- Closes the open end of a robot's shoulder housing, over two round circuit boards.
- Datum: the point where the housing's barrel axis (y) crosses its leg axis (z).
- The barrel is 128 mm across at its widest and about 121 mm at y 39; the cap carries its shape on.
- Seat: a slanted plane that crosses the barrel axis at y 38 and leans 28°, so that the cap is deepest on the side away from the leg. A foam strip, 2.5 mm wide, is squeezed to 1 mm there.
- Three M3 posts end at y 65.5, on a 75 mm circle round the barrel axis: two 30° from square toward the leg, one opposite the leg.
- Boards: 84 mm across, the outer one's face at y 50.5.
- Knocks, gel, wet wiping; colour must not wear off.
- 200 a year.

The cap is thin, curved both ways and touched every day. Moulded PC-ABS gives a tough wall with the colour all through. At 200 a year the mould is hard to earn back, so I keep it to two plates with no slides: everything opens along the barrel axis.

The wall is 2.5 mm round the side, 2.9 mm at the end and about 2 mm round the screws' notches. The outside continues the barrel and narrows to a rounded end at y 78, which leaves the boards their room. The rim follows the slanted seat, 1 mm off it for the foam.

The screws clamp a 3 mm floor onto the posts. Each sits in a notch 7.5 mm wide that runs out through the side, so head and driver have room and the mould needs no loose core. Notches and the bosses round them have 1.5° of draft, and the bosses blend into the walls with 1.25 mm. A round recess, 1 mm deep, marks the end and leaves 1.9 mm of wall under it.

The model, in build123d:

```python
"""Shoulder cap."""

import math
from dataclasses import dataclass
from build123d import *

@dataclass(frozen=True)
class Joint:
    """The sizes of a twin-joint housing and of both its joints. In a joint, z = 0 is the housing's nose and +z the output."""

    name: str
    barrel: float  # housing diameter
    nose: float  # its diameter at a seam
    barrel_nose: float  # from the leg's axis to the barrel's nose
    leg_nose: float  # from the barrel's axis to the leg's nose
    cap_end: float  # from the leg's axis to the end of the cap
    cap_face: float  # diameter of the cap's end
    cap_plane: float  # where the cap's slanted seat crosses the barrel's axis
    ring: float  # output flange: diameter, height, bore for the link's spigot
    ring_h: float
    spigot: float
    ring_screws: tuple  # count, thread, length
    gear_size: int  # strain wave unit of the high-torque series, catalogue sizes
    gear: float
    gear_l: float
    gear_pcd: float
    gear_screws: tuple
    gear_grams: int
    out: float
    out_pcd: float
    out_screws: tuple
    stator: float  # frameless motor, catalogue sizes
    stack: float
    winding: float
    air_gap: float
    rotor_bore: float
    motor_nm: float
    motor_grams: int
    motor_lead: float  # diameter of the cores to the motor
    motor_poles: tuple  # count and pitch, a core to each: a screw terminal for 1.5 mm2 and 17.5 A, or a plug with two poles a phase
    bus_poles: int  # of the bus plugs, a core to each: 48 V and its return share all but the two for CAN
    jumper_poles: tuple  # count and pitch, of the lead between a housing's two boards
    jumper_lead: float  # diameter of its cores
    case: float  # motor case: diameter, flange
    case_flange: float
    bearing: tuple  # name, bore, outside, width; both sides sealed (2RS)
    shaft_seal: tuple  # keeps the gear's grease from bearings, motor and brake: outside, width
    shaft_bore: float
    tube: tuple  # cable tube: outside, bore
    bush: tuple  # carries the tube's rear end in the rotor shaft: outside, length
    star: tuple  # brake star: root and tip diameters
    sunk: float  # the star's back lies this deep in the end plate
    lining: float  # outside of the friction washers on both faces of the star
    spring: tuple  # the two-turn wave spring that presses them: outside, sheet, newtons, fitted and free height
    board: float  # drive board: diameter, circle of its posts, their thread and heights
    post_pcd: float
    post: float
    posts: tuple
    rated: float  # N m: the gear's greatest average torque, which the motor gives all day at 65% efficiency
    peak: float
    speed: float  # degrees a second

    @property
    def gear_back(self):
        return -RECESS - self.gear_l

    @property
    def seat(self):
        return self.gear_back - self.case_flange

    @property
    def motor_front(self):
        return self.gear_back - CASE_FLOOR

    @property
    def plate_front(self):
        return self.motor_front - self.winding - 2 * WINDING_GAP

    @property
    def plate_back(self):
        return self.plate_front - PLATE_T

    @property
    def stack_mid(self):
        return (self.motor_front + self.plate_front) / 2

    @property
    def star_back(self):
        return self.plate_back + self.sunk

    @property
    def star_floor(self):
        """The brake star runs in a recess of the end plate."""
        return self.star_back + STAR_T + RUN_GAP

    @property
    def clutch_back(self):
        """Behind the star lie a friction washer, the wave spring, its shim and its retaining ring."""
        return self.star_back - LINING_T - self.spring[3] - SHIM - CIRCLIP[0]

    @property
    def shaft_end(self):
        return self.clutch_back - CODE_T

    @property
    def rear_bearing(self):
        """Its front face, which reaches into the windings."""
        return self.star_floor + LIP + END_FLOAT + self.bearing[3]

    @property
    def reader_front(self):
        return self.shaft_end - RUN_GAP

    @property
    def tube_end(self):
        return self.reader_front - READER_T - RUN_GAP - CODE_T

    @property
    def board_faces(self):
        """Where the two boards and the cap rest on the posts."""
        return [self.plate_back - sum(self.posts[: k + 1]) - k * BOARD_T for k in range(3)]

    @property
    def ring_top(self):
        return SEAM + self.ring_h

    @property
    def ring_screw_z(self):
        return (WEB_TOP + self.ring_top) / 2


PLUG_PITCH, BUS_LEAD = 2, 1.4  # the bus's cores are 0.5 mm2, the largest that the plugs' contacts take
SHOULDER = Joint("Shoulder", barrel=128, nose=120, barrel_nose=66, leg_nose=150, cap_end=78, cap_face=86, cap_plane=38, ring=116, ring_h=15, spigot=108, ring_screws=(12, 4, 10),
                 gear_size=25, gear=110, gear_l=34, gear_pcd=102, gear_screws=(12, 4, 40), gear_grams=1310, out=85, out_pcd=77, out_screws=(16, 4, 12),
                 stator=85, stack=23, winding=34, air_gap=63, rotor_bore=51, motor_nm=2.4, motor_grams=650, motor_lead=2, motor_poles=(3, 3.5), bus_poles=10, jumper_poles=(10, PLUG_PITCH), jumper_lead=BUS_LEAD, case=92, case_flange=5,
                 bearing=("6805", 25, 37, 7), shaft_seal=(33, 4), shaft_bore=19, tube=(18, 15), bush=(20, 20), star=(36, 48), sunk=2.4, lining=33, spring=(33, 0.6, 350, 1.6, 3.3),
                 board=84, post_pcd=75, post=3, posts=(15, 15, 15), rated=140, peak=204, speed=120)
SEAM = 0.5  # between nose and output flange
RECESS = 4  # the gear's output face lies this far inside the nose
WEB_TOP = 3.5  # floor of the output flange
WINDING_GAP = 1
CASE_FLOOR, PLATE_T = 2.5, 6  # the walls before and behind the motor
END_FLOAT = 0.2  # the rear bearing finds its own place, and is bonded there
LIP = 1
RUN_GAP = 0.5
STAR_T = 2
CODE_T = 1.5
READER_T = 2
LEAD = 0.5  # lead-in chamfers
LINING_T = 0.8
SHIM = 0.3  # chosen in steps of 0.1 until the star slips at its torque, within 5%
CIRCLIP = (0.5, 0.6, 0.35)  # thick, its groove's width and depth
BOARD_T = 2
POST_ANGLE = 30
CAP_SLANT = 28
CAP_WALL = 2.5
CAP_FLOOR = 3
NOTCH = 7.5
CAP_DRAFT = 1.5
FOAM_GAP = 1
DOWN = (Align.CENTER, Align.CENTER, Align.MAX)
ALONG_Y = Plane((0, 0, 0), (1, 0, 0), (0, 1, 0))


def turned(points, at=Plane.XY, mode=Mode.ADD):
    """Revolves a half section of (diameter, z) points about the plane's z; a third number chamfers that corner, or rounds it if it is negative."""
    with BuildSketch(Plane(at.origin, at.x_dir, -at.y_dir), mode=Mode.PRIVATE) as half:
        Polygon(*[(p[0] / 2, p[1]) for p in points], align=None)
        for d, z, size in (p for p in points if len(p) > 2):
            corner = half.vertices().sort_by_distance((d / 2, z, 0))[0]
            chamfer(corner, size) if size > 0 else fillet(corner, -size)
    return revolve(half.sketch, Axis(at.origin, at.z_dir), mode=mode)


def ring_of(pcd, count, z=0.0, start=0.0, facing=1):
    """Places on a bolt circle; facing -1 turns them to look down."""
    return [Rot(0, 0, start + k * 360 / count) * Pos(pcd / 2, 0, z) * Rot(90 - 90 * facing, 0, 0) for k in range(count)]


PITCH = {2: 0.4, 2.5: 0.45, 3: 0.5, 4: 0.7, 5: 0.8, 6: 1, 8: 1.25, 12: 1.75}
CLEAR = {2: 2.4, 2.5: 2.9, 3: 3.4, 4: 4.5, 5: 5.5, 6: 6.6, 8: 9}


@dataclass
class Holes:
    """Like holes, each from its place along -z. kind: drilled (through), stopped, reamed, pocket (with a flat floor), tapped (through) or blind (tapped, and drilled three pitches deeper)."""

    places: list
    d: float
    depth: float
    kind: str = "drilled"
    sink: float = 0
    counterbore: tuple = ()
    fine: float = 0  # a pitch that isn't the coarse one


def drilled(*groups):
    for holes in groups:
        with Locations(*holes.places):
            Cylinder(holes.d / 2, holes.depth, align=DOWN, mode=Mode.SUBTRACT)
            if holes.kind == "blind":
                Cylinder((holes.d - PITCH[holes.d]) / 2, holes.depth + 3 * PITCH[holes.d], align=DOWN, mode=Mode.SUBTRACT)
            if holes.kind == "reamed":
                Cylinder(holes.d / 2 - 0.1, holes.depth + 0.5, align=DOWN, mode=Mode.SUBTRACT)
            if holes.kind in ("stopped", "reamed"):  # the drill's point
                r, floor = (holes.d / 2, holes.depth) if holes.kind == "stopped" else (holes.d / 2 - 0.1, holes.depth + 0.5)
                with Locations((0, 0, -floor)):
                    Cone(0, r, 0.6 * r, align=DOWN, mode=Mode.SUBTRACT)
            if holes.sink:
                with Locations((0, 0, LEAD)):
                    Cone(holes.d / 2, holes.sink / 2 + LEAD, (holes.sink - holes.d) / 2 + LEAD, align=DOWN, mode=Mode.SUBTRACT)
            if holes.counterbore:
                Cylinder(holes.counterbore[0] / 2, holes.counterbore[1], align=DOWN, mode=Mode.SUBTRACT)


def post_places(j, z):
    return ring_of(j.post_pcd, 3, z, POST_ANGLE, -1)


def seams(j):
    """The joint frames of barrel and leg."""
    return Plane((0, -j.barrel_nose, 0), (1, 0, 0), (0, -1, 0)), Plane.XY.offset(j.leg_nose)


def barrel_profile(j, wall=0.0):
    """The barrel swells from its nose and narrows to the end of the cap."""
    with BuildSketch(mode=Mode.PRIVATE) as half:
        with BuildLine():
            side = Spline((j.nose / 2 - wall, -j.barrel_nose), (j.barrel / 2 - wall, -j.barrel_nose / 8), (j.barrel / 2 - 3.5 - wall * 1.03, j.cap_end / 2), (j.cap_face / 2 + 3 - wall * 1.15, j.cap_end))
            Polyline(side @ 1, (0, j.cap_end), (0, -j.barrel_nose), side @ 0)
        make_face()
    return half.sketch


def barrel(j, wall=0.0):
    """The seam of its surface lies opposite the leg."""
    return revolve(barrel_profile(j, wall).rotate(Axis.Y, 90), Axis.Y, mode=Mode.PRIVATE)


def cap_seat(j):
    slant = math.radians(CAP_SLANT)
    return Plane((0, j.cap_plane, 0), (1, 0, 0), (0, math.cos(slant), -math.sin(slant)))


def cap_rim(j):
    return cap_seat(j).offset(FOAM_GAP)


def cap_screws(j, lift=CAP_FLOOR):
    return [seams(j)[0].location * at for at in post_places(j, j.board_faces[2] - lift)]


def cap_room(j):
    """The inside of a cap, with a boss under each notch that blends into its walls."""
    with BuildPart() as room:
        add(barrel(j, CAP_WALL))
        split(bisect_by=ALONG_Y.offset(j.cap_end - CAP_WALL - 0.4), keep=Keep.BOTTOM)
        fillet(room.faces().sort_by(Axis.Y)[-1].edges(), CAP_WALL)
        with BuildSketch(*cap_screws(j, 0)):
            with Locations((10, 0)):
                SlotCenterToCenter(20, NOTCH + 4)
        extrude(amount=30, taper=-CAP_DRAFT, mode=Mode.SUBTRACT)
        fillet(room.edges(Select.NEW), CAP_WALL / 2)
    return room.part


j = SHOULDER

with BuildPart() as cap:
    add(barrel(j))
    fillet(cap.faces().sort_by(Axis.Y)[-1].edges(), j.barrel / 26)
    add(cap_room(j), mode=Mode.SUBTRACT)
    split(bisect_by=cap_rim(j))
    turned([(0, 0), (j.cap_face - 14, 0), (j.cap_face - 17, -1), (0, -1)], ALONG_Y.offset(j.cap_end), Mode.SUBTRACT)
    with BuildSketch(*cap_screws(j)):  # the screws sit in notches in the edge of the closed end
        with Locations((10, 0)):
            SlotCenterToCenter(20, NOTCH)
    extrude(amount=30, taper=-CAP_DRAFT, mode=Mode.SUBTRACT)
    drilled(Holes(cap_screws(j), CLEAR[j.post], CAP_FLOOR))

result = cap.part
```
